A plug-on breaker is held on its first busbar, 12 mm wide and 10 mm thick, by this sliding catch. Datums are the bar's centreline and its face towards the breaker. Beside the bar run two facing grooves, from 13.4 to 16.4 mm behind that face, with floors 13.8 mm apart and lips 11.4 mm apart on the side nearer that face and 9.4 mm apart on the far side; pockets 2.6 mm deep in the floors, from 10.5 to 19.5 mm off the centreline, can limit the travel to 3.5 mm. A spring 6 mm across, 6.4 mm behind the face and between 11 and 18 mm off the centreline, pushes the catch to the bar with 2.8 N. The catch must give way as the breaker is pushed on, be pulled back with a screwdriver, and hold a 2.5 mm pin, 10 mm behind the face and along its travel, for a second catch. 100,000 a year.

The catch needs a ramp, a hook, guides, a spring seat and a grip for the tool. Moulded in PA6-GF30 they come in one piece, with a single slide for the screwdriver slot and the pin's hole.

The hook reaches 2.8 mm behind the bar's edge. Pulled back by 3.5 mm it clears the bar by 0.7. It stands about 0.25 mm behind the bar, so it snaps in without force, and its sloping nose lets the bar push it aside.

Two rails, 13.4 mm over all and 2.6 mm high, run in the grooves. The hook itself is 11 mm wide and passes between the lips nearer the bar's face, 11.4 mm apart; the block with the screwdriver slot, 8.8 mm wide, passes between the far ones, 9.4 mm apart. Lugs 5.5 mm long in the 9 mm pockets end the travel at 3.5 mm both ways.

A lug in the middle takes the spring's push, and a block nearer the outer end holds the pin. The slot for the screwdriver is 5.6 x 1.6 mm and opens at the outer end, where the tool can reach.

The part in build123d (millimetres):

```python
"""Bar latch. Its hook catches a bar 10 thick; the second catch, a fork on its pin, one 5 thick.
x runs from the bar's centreline, y toward the breaker from 11.45 behind the bar's face, z from the latch's middle.
Heights on Plane.XZ are measured toward -y."""

from build123d import *

POLE = 27
MID = POLE / 2
DRAFT = 0.6
GROOVE_Y, GROOVE_FLOOR, LIP_HIGH, STOP_POCKET = (-5, -2), 6.6, 7.8, (-19.5, -10.5)
TROUGH_X = (-18, -10)
CATCH_SEAT = (TROUGH_X[0], 5)
CATCH_LONG = 7
CATCH_TRAVEL = 3.5
CATCH_SEAM = 2.2
CATCH_END, RAIL_Z, HOOK_X, HOOK_RELIEF, HOOK_TOP, HOOK_HALF = -29.6, (4.3, MID - GROOVE_FLOOR - 0.2), (-6.4, -3.1), -5, 1.2, MID - LIP_HIGH - 0.2
FORK_BLOCK = (-21.3, -18.1)
FORK_Y = 1.4
PRY_SLOT = (-5.8, -4.2, -2.8, 2.8)
PRY_END = -22
FORK_PIN_D = 2.5


def shape(*corners):
    """A flat shape through its corners, (x, y) or (x, y, radius)."""
    with BuildSketch() as flat:
        Polygon(*[c[:2] for c in corners], align=None)
        for x, y, radius in [c for c in corners if len(c) == 3]:
            fillet(flat.vertices().sort_by_distance((x, y, 0))[0], radius)
    return flat.face()


def rect(x0, x1, y0, y1):
    return shape((x0, y0), (x1, y0), (x1, y1), (x0, y1))


def disc(centre, d):
    return Face(Wire.make_circle(d / 2, Plane((*centre, 0))))


def pad(shapes, start, end, slope=DRAFT, mode=Mode.ADD, plane=Plane.XY, true_at=None):
    """Extrudes flat shapes from one height to another; they narrow on the way by the draft."""
    way, solids = plane.z_dir * (1 if end > start else -1), []
    neutral = Plane(plane.offset(start if true_at is None else true_at).origin, z_dir=way)
    for flat in shapes if isinstance(shapes, list) else [shapes]:
        solid = Solid.extrude(plane.offset(start) * flat, way * abs(end - start))
        solids.append(solid.draft([f for f in solid.faces() if abs(f.normal_at().dot(way)) < 0.5], neutral, slope) if slope else solid)
    add(solids, mode=mode)


def pocket(shapes, start, end, slope=DRAFT, plane=Plane.XY):
    pad(shapes, start, end, slope, Mode.SUBTRACT, plane)


part, lug, (back, tip), rail = CATCH_SEAM, CATCH_SEAT[0] + CATCH_LONG, HOOK_X, -GROOVE_Y[0] - 0.2
ear = [(-21.8, RAIL_Z[1]), (-23, RAIL_Z[1]), (-23, 8.6), (-28, 8.6, 3.5), (CATCH_END, 3.5)]
plan = [(-22.5, RAIL_Z[1]), (HOOK_RELIEF, RAIL_Z[1], 1.1), (HOOK_RELIEF, HOOK_HALF), (tip, HOOK_HALF, 1.8)]
both = lambda side: shape(*side, *[(p[0], -p[1], *p[2:]) for p in side[::-1]])
with BuildPart() as latch:
    pad(shape((-22.5, -rail), (-7, -rail, 2.5), (tip - 0.1, 0.1, 2), (tip - 0.1, HOOK_TOP), (back, HOOK_TOP), (back, -part), (-22.5, -part)), -MID, MID, 0)
    pad(both(plan), -HOOK_TOP, rail, 0, Mode.INTERSECT, Plane.XZ)
    pocket([rect(back, tip, s * HOOK_HALF, s * MID) for s in (1, -1)], -HOOK_TOP, part, 0, Plane.XZ)  # the hook's ends pass between the lips
    pocket(both([(-23, RAIL_Z[0]), (back, RAIL_Z[0], 0.8)]), part, rail, 0, Plane.XZ)
    pad([rect(STOP_POCKET[0] + CATCH_TRAVEL, STOP_POCKET[1], s * RAIL_Z[1], s * (RAIL_Z[1] + 1.4)) for s in (1, -1)], part, rail, 0, plane=Plane.XZ)  # stops
    pad(both(ear), part, 4.2, 0, plane=Plane.XZ)
    pocket([disc((-26.3, z), 2) for z in (-6.1, 6.1)], part, 4.2, 0, Plane.XZ)
    pad([rect(-27.5, -20.5, -4.4, 4.4), rect(-21, -12, -2.3, 2.3)], part, 7, plane=Plane.XZ)
    fillet(latch.edges().filter_by(Axis.Z).group_by(Axis.Y)[0].sort_by(Axis.X)[-1], 1)
    pocket(rect(-20, -13.6, -1, 1), 7, 4.2, 0, Plane.XZ)
    pocket(rect(*PRY_SLOT), CATCH_END, PRY_END, 0, Plane.YZ)  # for a screwdriver
    pad(rect(lug, back + 0.3, -1.7, 1.7), part - 0.8, -7.8, plane=Plane.XZ, true_at=-CATCH_SEAT[1])  # the spring's lug
    pocket(shape((back - 0.4, HOOK_TOP), (0, HOOK_TOP), (0, 8), (lug + 1, 8)), -2, 2, 0)
    pad(rect(*FORK_BLOCK, -2.7, 2.7), part, -3.7, plane=Plane.XZ, true_at=-FORK_Y)
    pocket(disc((FORK_Y, 0), FORK_PIN_D), FORK_BLOCK[0] - 1, FORK_BLOCK[1] + 1, 0, Plane.YZ)

result = latch.part
```
